We need the rear wall of a pedestal that carries a prize cabinet. Measure from the middle of its lower edge.

The side walls' inner faces are at x = ±298.8 mm, and the top sheet's underside is at 563.8. A 3 mm floor butts against the wall's inner face at height 0 to 3. About 200 N comes down near the wall from the cabinet's rear edge, and the wall keeps the pedestal square when it is pushed on its castors.

Fitters reach the castor nuts and cabinet bolts through this wall. A lift-off cover then closes it, spanning x = ±248 and heights 60 to 510. The cover hangs on two 2 mm hooks at x = ±218.5, over a sill at 70, with throats 1.8 mm wide. Its lock cam reaches up to 519 behind the wall. An M4 earth stud sits at (-193.9, 535). Indoor use, 300 a year.

The wall has to be open for hands and still brace the pedestal. I make it a flat frame of 1.2 mm DC01, laser-cut, welded to sides, top and floor, and powder coated with them. The hooks' 1.8 mm throats go over that thickness with 0.6 mm to spare.

One opening, 440 x 430 mm, runs from the sill at 70 to 500. Its sides at ±220 leave the hooks 0.5 mm each way, so they centre the cover. The cover laps it by 28 mm at the sides and 10 mm above and below, and the cam has 19 mm of wall to catch behind.

What remains is 79 mm wide at the sides, 70 below and 64 above. Welded all round, that frame needs no folds. A 4 mm hole takes the earth stud, whose thread is masked during coating.

The part in CadQuery (millimetres):

```python
"""Pedestal back."""

import cadquery as cq

T = 1.2  # sheet thickness
WIDTH = 600
INNER = WIDTH / 2 - T
PED_H = 565
BACK_X, BACK_Z = 220, (70, 500)
STATION_X = (INNER + T / 2) / 2
STATIONS = (-STATION_X, STATION_X)
FLOOR_HOLE = (-40, 240)
PEDESTAL_BOND = (STATIONS[0] + FLOOR_HOLE[0] - 4.2, 535)

# the sheet grows toward -y, into the pedestal
result = (
    cq.Workplane("XZ")
    .moveTo(0, (PED_H - T) / 2)
    .rect(2 * INNER, PED_H - T)
    .moveTo(0, sum(BACK_Z) / 2)
    .rect(2 * BACK_X, BACK_Z[1] - BACK_Z[0])
    .moveTo(*PEDESTAL_BOND)
    .circle(4 / 2)
    .extrude(T)
)
```
